The foot of a benchtop drill press carries the column and serves as a second, lower work surface. Datum: column axis at x = y = 0, bench at z = 0, drill axis at x = -204.5.

- The column's flange, 130 across and 10 thick, sits at z = 44. Its spigot, 82 across, reaches 24 lower. Four M8 x 25 bolts with 1.6 washers stand on a 110 circle, at 45 degrees to the axes.
- Work rests at the same height, on a flat that reaches at least 70 in front of the drill axis and 90 to each side.
- Clamping bolts must go in from above, with the machine in place.
- Drilling pulls the column up with 1,000 N at the drill axis.
- Two M10 bolts may hold it to the bench.
- Cutting fluid must not run straight off.
- Room: 480 x 300.
- 5,000 a year.

The feed puts 1,000 N × 204.5 mm = 205 N m on the flange, or about 1.6 kN on each of the two most loaded bolts. Under them the casting has a ring 16 thick, which gives the M8 threads 13.4 mm.

Grey iron, sand cast, forms the rest as a ribbed shell: 4.5 mm walls, and 6 mm under the work face. Two long ribs at y = ±27 meet the wall round the 86 mm column hole, which ties them together; a cross rib runs in front of it.

Flange seat and work face both lie at 44 and the rim at 42, so one facing cut clears the rim. The gutter's floor is at 37. Below, only five feet and the two bench bolts' bosses touch the bench, and only they are milled.

Each of the two slots ends in a 23 mm round opening, where a bolt's head drops in. The largest hexagon head that passes is an M12's, 18 across the flats and 20.8 across the corners. It has 1.1 mm all round; a cast 21 would leave it only 0.1. The slots are 14 wide, so that the head bears on both edges wherever the bolt stands: centred, it laps each by 1.9 mm, and with the bolt 1 mm to the side, as far as it goes, it still laps one by 0.9 and the other by 2.9. In a 16 mm slot a centred head would lap each edge by only 0.9 mm, and the bolt could shift 2 mm to the side and leave one edge altogether. The bench bolts' bosses reach down to the bench, so these bolts clamp solid iron and do not bend the shell.

The part in CadQuery (millimetres):

```python
"""Base."""

import math
import cadquery as cq

WALL = 4.5  # of the iron castings
DRAFT = 2  # degrees
BLEND = 3  # in the inside corners of castings
EDGE_BREAK = 0.4  # the chamfer on machined edges that a hand meets
BEVEL = 1  # cast round the work faces and their slots: the facing cut runs out in it, and leaves no square edge
BASE_FRONT, BASE_HALF, BASE_STEP_X, BASE_REAR_R = -302, 126, -50, 112
BASE_RIM, BASE_DECK, BASE_FACE = 42, 37, 44
BASE_SLOPE, BASE_RIM_W, BASE_RELIEF, BASE_REAR_FOOT = 8, 5, 3, 94
BASE_CORNER, BASE_STEP_L, BASE_STEP_R = 17, 14, (20, 14)
BASE_SIDE_RELIEFS, BASE_FRONT_RELIEF, RELIEF_RAMP = ((-217, -83), (7, 95)), (-60, 60), 8  # between the five feet
BEAD_OUT, BEAD_H, BEAD_LEDGE = 1, 4, 2  # along the skirt's lower edge
REAR_FOOT_OUT, REAR_FOOT_H, REAR_FOOT_ARC = 3, 18, 80
BASE_SKIN, BASE_BOSS_H, BASE_RIB_X, BASE_RIB_Y, BASE_STOCK = 6, 16, -78, 27, 4
BASE_RIB_ROOT, BASE_RIB_TIP, LONG_RIB_Z, CROSS_RIB_Z = 5.6, 3.8, 14, 10
WORK_FACE, WORK_FACE_X = 205, -180
BASE_SLOT_W, BASE_SLOT_Y, BASE_SLOT_X, KEYHOLE_D = 14, 63, (-254, -104), 23  # an M12 bolt's head drops through the opening, and bears on both edges of the slot
ANCHOR_X, ANCHOR_Y, ANCHOR_D, ANCHOR_PAD = -66, 80, 12, 28
ANCHOR_BOSS_W = 20  # reaches down to the bench
FLANGE_D = 130
FLANGE_PCD = 110
FLANGE_BOLTS = 4
FLANGE_SPIGOT_D = 82
BASE_HOLE, BASE_HOLE_Z = FLANGE_SPIGOT_D + 4, 9  # the hole's wall ties the long ribs together


def polar(r, angle):
    return r * math.cos(math.radians(angle)), r * math.sin(math.radians(angle))


def tan(angle):
    return math.tan(math.radians(angle))


def level(z):
    return cq.Plane.XY((0, 0, z))


def outline(corners, plane, grow=0):
    """A closed wire through corners (u, v) or (u, v, radius), grown all round if asked."""
    points, ends = [cq.Vector(c[0], c[1]) for c in corners], []
    for k, corner in enumerate(corners):
        p = points[k]
        a, b = (points[k - 1] - p).normalized(), (points[(k + 1) % len(points)] - p).normalized()
        if len(corner) == 2:
            ends.append((p, None, p))
        else:
            r, half = corner[2], math.acos(a.dot(b)) / 2
            ends.append((p + a * (r / math.tan(half)), p + (a + b).normalized() * (r / math.sin(half) - r), p + b * (r / math.tan(half))))
    sketch = cq.Workplane(plane).moveTo(ends[0][0].x, ends[0][0].y)
    for (start, middle, end), following in zip(ends, ends[1:] + ends[:1]):
        if middle is not None:
            sketch = sketch.threePointArc(middle, end)
        if (following[0] - end).Length > 1e-5:
            sketch = sketch.lineTo(following[0].x, following[0].y)
    sketch = sketch.close()
    return sketch.offset2D(grow, "intersection") if grow else sketch


def oblong(u0, u1, v0, v1, r=0):
    return [(u, v, r) if r else (u, v) for u, v in ((u0, v0), (u1, v0), (u1, v1), (u0, v1))]


def prism(corners, plane, length, taper=0, grow=0, both=False):
    """Extrudes an outline along its plane's normal, or against it if the length is negative."""
    return outline(corners, plane, grow).extrude(length, taper=taper, both=both)


def turned(profile, at=(0, 0, 0)):
    """Revolves a profile of (r, z) or (r, z, radius) about an upright axis."""
    return outline(profile, cq.Plane.XZ(at)).revolve(360, (0, 0), (0, 1))


def blend(joined, *parts, radius=BLEND, above=-math.inf):
    """Fillets the edges along which the parts meet: those that lie on no edge of the parts themselves."""
    old = cq.Compound.makeCompound([edge for part in parts for edge in part.edges().vals()])

    def is_seam(edge):
        if edge.positionAt(0.5).z <= above:
            return False
        return all(cq.Vertex.makeVertex(*edge.positionAt(t).toTuple()).distance(old) > 1e-3 for t in (0.3, 0.6))

    return joined.edges().filter(is_seam).fillet(radius)


FLANGE_HOLES = [polar(FLANGE_PCD / 2, 360 * (k + 0.5) / FLANGE_BOLTS) for k in range(FLANGE_BOLTS)]


def base_plan():
    half = [(BASE_FRONT, -BASE_HALF, BASE_CORNER), (BASE_STEP_X - BASE_STEP_L / 2, -BASE_HALF, BASE_STEP_R[0]),
            (BASE_STEP_X + BASE_STEP_L / 2, -BASE_REAR_R, BASE_STEP_R[1]), (BASE_REAR_R, -BASE_REAR_R, BASE_REAR_R)]
    return half + [(x, -y, r) for x, y, r in reversed(half)]


def work_face(inset, r):
    half = WORK_FACE / 2 - inset
    return oblong(WORK_FACE_X - half, WORK_FACE_X + half, -half, half, r)


def base_reliefs(rise=0):
    """The gaps under the skirt, between its five feet."""
    ramp, low, high = RELIEF_RAMP / 2, rise - BASE_STOCK, rise + BASE_RELIEF
    gap = lambda a, b: [(a - ramp, low), (b + ramp, low), (b - ramp, high), (a + ramp, high)]
    reliefs = prism(gap(*BASE_FRONT_RELIEF), cq.Plane.YZ((BASE_FRONT, 0, 0)), 2 * WALL, both=True)
    for ends in BASE_SIDE_RELIEFS:
        reliefs = reliefs.union(prism(gap(*ends), cq.Plane.XZ(), BASE_HALF + WALL, both=True))
    return reliefs


def base_bead():
    """It runs round the skirt's lower edge and steps up over each relief."""
    plan, sole, slope = base_plan(), level(BASE_RELIEF), 45
    ledge = lambda z: prism(plan, level(z - BEAD_H), BEAD_H + BEAD_LEDGE, slope, grow=BEAD_OUT + BEAD_H * tan(slope))
    over_feet = (
        prism(plan, sole, BASE_RIM, grow=BEAD_OUT + 0.5)
        .cut(ledge(BEAD_H))
        .cut(base_reliefs(BEAD_H + BEAD_LEDGE + 1))
    )
    return prism(plan, sole, BASE_RIM, DRAFT, grow=BEAD_OUT).intersect(ledge(BASE_RELIEF + BEAD_H)).cut(over_feet)


def base_pattern():
    """Parted where the feet meet the skirt."""
    plan, sole, deck_z, top = base_plan(), level(BASE_RELIEF), BASE_DECK - 1, BASE_FACE + BASE_STOCK
    deck = level(deck_z)
    skirt, root, pad, toe = BASE_RIM - BASE_RELIEF, WORK_FACE_X + WORK_FACE / 2 - 4, ANCHOR_PAD / 2, BASE_REAR_R + REAR_FOOT_OUT
    upright, seat = BASE_FACE - BEVEL - deck_z, FLANGE_D / 2 + 1.4

    def anchor_pad(y):
        corners = [(root, y - pad), (ANCHOR_X + pad, y - pad, pad - 1), (ANCHOR_X + pad, y + pad, pad - 1), (root, y + pad)]
        return prism(corners, deck, BASE_RIM - BASE_DECK + 1, 5).faces(">Z").edges().fillet(1.5)

    anchor_pads = anchor_pad(-ANCHOR_Y).union(anchor_pad(ANCHOR_Y))
    island = prism(work_face(0, BLEND), deck, top - BASE_DECK + 1, DRAFT).intersect(
        prism(work_face(0, 0), deck, top - BASE_DECK + 1, 45, grow=upright * (1 - tan(DRAFT)))
    )
    island = blend(island.union(anchor_pads), island, anchor_pads, radius=2, above=BASE_DECK)

    section = [(BASE_REAR_R - 4, -BASE_STOCK), (toe - 0.2, -BASE_STOCK), (toe, BASE_RELIEF), (toe - 0.5, 8, 6), (BASE_REAR_R - 4, REAR_FOOT_H)]
    rear_foot = (
        outline(section, cq.Plane.XZ())
        .revolve(REAR_FOOT_ARC, (0, 0), (0, 1))
        .rotate((0, 0, 0), (0, 0, 1), -REAR_FOOT_ARC / 2)
        .intersect(prism([(0, -BASE_REAR_FOOT), (2 * BASE_REAR_R, 0), (0, BASE_REAR_FOOT)], sole, REAR_FOOT_H, DRAFT, both=True))
    )

    casting = (
        prism(plan, sole, skirt, BASE_SLOPE)
        .cut(prism(plan, level(BASE_RIM), BASE_DECK - BASE_RIM, 15, grow=-skirt * tan(BASE_SLOPE) - BASE_RIM_W))
        .faces(">Z").edges().fillet(2)
    )
    casting = casting.edges().filter(lambda edge: abs(edge.Center().z - BASE_DECK) < 0.1).fillet(2)
    casting = blend(casting.union(island), casting, island, radius=2)
    flange_seat = turned([(0, deck_z), (seat + upright * tan(5), deck_z), (seat, BASE_FACE - BEVEL), (seat - BEVEL - BASE_STOCK, top), (0, top)])
    casting = blend(casting.union(flange_seat), casting, flange_seat, radius=2)
    return (
        casting
        .union(prism(plan, sole, -BASE_RELIEF - BASE_STOCK, DRAFT, grow=BEAD_OUT))
        .union(base_bead())
        .union(rear_foot)
        .cut(base_reliefs())
    )


def base_core():
    """Forms the two keyhole slots, the hole under the column, and the underside with its ribs, the ring for the flange's bolts and the anchor bolts' bosses."""
    sole, ceiling, skin, top = level(BASE_RELIEF), BASE_DECK - WALL, BASE_FACE - BASE_SKIN, BASE_FACE + BASE_STOCK
    ring = BASE_FACE - BASE_BOSS_H
    throat = lambda d: [(0, ceiling), (d / 2 + 0.3, ceiling), (d / 2, BASE_FACE - BEVEL), (d / 2 + BEVEL + BASE_STOCK, top), (0, top)]
    root, tip, back, half = BASE_RIB_ROOT / 2, BASE_RIB_TIP / 2, BASE_RIB_X - 4, ANCHOR_BOSS_W / 2
    rib = lambda at, low: [(at - root, BASE_FACE), (at + root, BASE_FACE), (at + tip, low, 1.5), (at - tip, low, 1.5)]
    long_rib = lambda y: prism(rib(y, LONG_RIB_Z), cq.Plane.YZ((BASE_FRONT, 0, 0)), BASE_REAR_R - BASE_FRONT)
    ribs = long_rib(-BASE_RIB_Y).union(long_rib(BASE_RIB_Y))
    cross_rib = prism(rib(BASE_RIB_X, CROSS_RIB_Z), cq.Plane.XZ((0, BASE_HALF, 0)), 2 * BASE_HALF)

    core = (
        prism(base_plan(), sole, ceiling - BASE_RELIEF, BASE_SLOPE, grow=-WALL)
        .faces(">Z").edges().fillet(BLEND)
        .union(prism(work_face(8, 10), level(ceiling), skin - ceiling, 50))
        .cut(turned([(0, BASE_HOLE_Z), (BASE_HOLE / 2 + WALL, BASE_HOLE_Z, 1.5), (BASE_HOLE / 2 + WALL + 1, ring, 5),
                     (FLANGE_D / 2 - 2, ring, BLEND), (FLANGE_D / 2 + 2, ceiling, BLEND),
                     (FLANGE_D / 2 + 5, ceiling), (FLANGE_D / 2 + 5, top), (0, top)]))
    )
    core = blend(core.cut(cross_rib), core, cross_rib, radius=2.5)
    core = blend(core.cut(ribs), core, ribs, radius=2)
    core = core.union(prism(base_plan(), sole, -BASE_RELIEF - BASE_STOCK, DRAFT, grow=-WALL))
    core = core.union(cq.Workplane(sole).circle(BASE_HOLE / 2).extrude(top - BASE_RELIEF))
    for y in (-ANCHOR_Y, ANCHOR_Y):
        anchor_boss = prism([(back, y - half, 1.5), (ANCHOR_X + half, y - half, half - 1), (ANCHOR_X + half, y + half, half - 1), (back, y + half, 1.5)],
                            level(-BASE_STOCK), top, -DRAFT)
        core = blend(core.cut(anchor_boss), core, anchor_boss, radius=1.5, above=CROSS_RIB_Z + 3)
    for y in (-BASE_SLOT_Y, BASE_SLOT_Y):
        flank = throat(BASE_SLOT_W)[1:-1]
        core = core.union(prism([(y + u, z) for u, z in flank] + [(y - u, z) for u, z in reversed(flank)],
                                cq.Plane.YZ((BASE_SLOT_X[0], 0, 0)), BASE_SLOT_X[1] - BASE_SLOT_X[0]))
        for x, d in zip(BASE_SLOT_X, (KEYHOLE_D, BASE_SLOT_W)):
            core = core.union(turned(throat(d), (x, y, 0)))
    return core


machined = cq.Workplane("XY", origin=(BASE_FRONT - 5, -BASE_HALF - 5, 0)).box(
    BASE_REAR_R - BASE_FRONT + 10, 2 * BASE_HALF + 10, BASE_FACE, centered=False
)
base = (
    base_pattern()
    .cut(base_core())
    .intersect(machined)
    .faces("<Z").edges().chamfer(EDGE_BREAK)
)
base = (
    base.copyWorkplane(cq.Workplane("XY", origin=(0, 0, BASE_FACE)))
    .pushPoints([(ANCHOR_X, -ANCHOR_Y), (ANCHOR_X, ANCHOR_Y)])
    .hole(ANCHOR_D)
    .pushPoints(FLANGE_HOLES)
    .hole(8, BASE_BOSS_H + 1)
)

result = base
```
